Side plate wanted for a powered prosthetic thumb. It lies flat on one side of a motor housing and ties two hinges together; a second plate on the far side shares the load. Origin at the lower hinge; y toward the thumb's back, z along the thumb, mm.

Lower hinge pin Ø3 at (0, 0). Tip hinge pin Ø3 at (-4.9, 69), where the moving tip leaves a pocket of radius 3.6. The housing spans z = 30 to 65 and offers M1.6 threads at (-3.3, 62.4) and (-2, 52). An M2 screw that holds the outer cover passes at (1.6, 45.6).

That cover slides on lengthwise from below, with its inside 1.7 from the housing's face at its foot, z = 35. Round the M2 screw a pad inside it, from y = -0.4 to 3.6 and up to z = 48, comes closer: 1.22 from that face at the foot and 1.34 at the pad's top.

With 50 N on the thumb's pad, this plate passes 270 N to its lower pin and bends in its plane with 0.75 N m at z = 30. 1,500 a year.

All forces lie in the plate's own plane, so flat sheet does it: 1.2 mm of hard 301 spring stainless, laser-cut, with the two hinge holes reamed. That leaves 0.5 mm under the cover beside its pad, but only 0.02 under the pad's foot, so thicker sheet won't go in. The M2 screw draws the pad onto the plate.

At z = 30 the plate is about 8.9 mm wide. 750 N mm on 15.8 mm³ make 47 MPa, and the push adds 270 / (1.2 × 8.9) = 25. The pin presses its hole with 270 / (3 × 1.2) = 75 MPa. Aluminium would carry the bending too, but steel keeps a thin hinge hole from wearing oval.

The lower end is rounded to a radius of 4.2 mm. Toward the top the outline steps over to the offset tip hinge and ends in a radius of 3.3 mm, 0.3 inside the tip's pocket.

Two countersunk M1.6 screws hold it to the housing. Their heads lie flush, so the cover slides past. The M2 screw has a plain 2.2 mm hole.

The part in build123d (millimetres):

```python
"""Front thumb plate."""

import math
from build123d import *

JOINT_D = 3
M2_CLEAR = 2.2
SMALL_CLEAR, SMALL_SINK_D = 1.8, 3  # for M1.6
THUMB_JOINT = (-4.9, 69)
HOUSING_W = 11.2
PLATE_T = 1.2
SLEEVE_SCREW, PLATE_SCREWS = (1.6, 45.6), [(-3.3, 62.4), (-2, 52)]
CUT = Mode.SUBTRACT
X = Vector(1, 0, 0)


def belt(*spots):
    """The face inside a belt laid anticlockwise round circles (u, v, radius); no radius is a corner, a negative one a hollow."""
    spots = [(Vector(s[0], s[1]), s[2] if len(s) > 2 else 0) for s in spots]
    runs = []
    for (a, ra), (b, rb) in zip(spots, spots[1:] + spots[:1]):
        turn = math.atan2((b - a).Y, (b - a).X) + math.asin((ra - rb) / (b - a).length)
        right = Vector(math.sin(turn), -math.cos(turn))
        runs.append((a + right * ra, b + right * rb))
    edges = []
    for (p, q), (r, _) in zip(runs, runs[1:] + runs[:1]):
        edges.append(Edge.make_line(p, q))
        if (r - q).length > 1e-6:
            edges.append(Edge.make_tangent_arc(q, q - p, r))
    return Face(Wire(edges))


def along_x(face, x0, x1):
    """A side profile (y, z), extruded."""
    return Solid.extrude(Plane.YZ.offset(x0) * face, X * (x1 - x0))


def turned(*points):
    """A profile (diameter, z), revolved about z."""
    return Solid.revolve(Face(Wire.make_polygon([(d / 2, 0, z) for d, z in points])), 360, Axis.Z)


def hole(at, way, d, depth, sink=0, point=False):
    """Drills the piece in hand: from a point, with a 90 degree countersink and the drill's point if asked for."""
    mouth = [(sink, -1), (sink, 0), (d, (sink - d) / 2)] if sink else [(d, 0)]
    add(Plane(at, z_dir=way) * turned((0, mouth[0][1]), *mouth, (d, depth), (0, depth + 0.3 * d * point)), mode=CUT)


def cross_holes(d, *spots):
    for y, z in spots:
        hole((-20, y, z), X, d, 40)


def thumb_cheek():
    return belt((0, 0, 4.2), (4.2, 51), (-0.7, 61), (*THUMB_JOINT, 3.3), (-7, 62), (-5.2, 54))


side = 1

with BuildPart() as plate:
    add(along_x(thumb_cheek(), side * HOUSING_W / 2, side * (HOUSING_W / 2 + PLATE_T)))
    cross_holes(JOINT_D, (0, 0), THUMB_JOINT)
    cross_holes(M2_CLEAR, SLEEVE_SCREW)
    for y, z in PLATE_SCREWS:
        hole((side * (HOUSING_W / 2 + PLATE_T), y, z), X * -side, SMALL_CLEAR, 2, SMALL_SINK_D)

result = plate.part
```
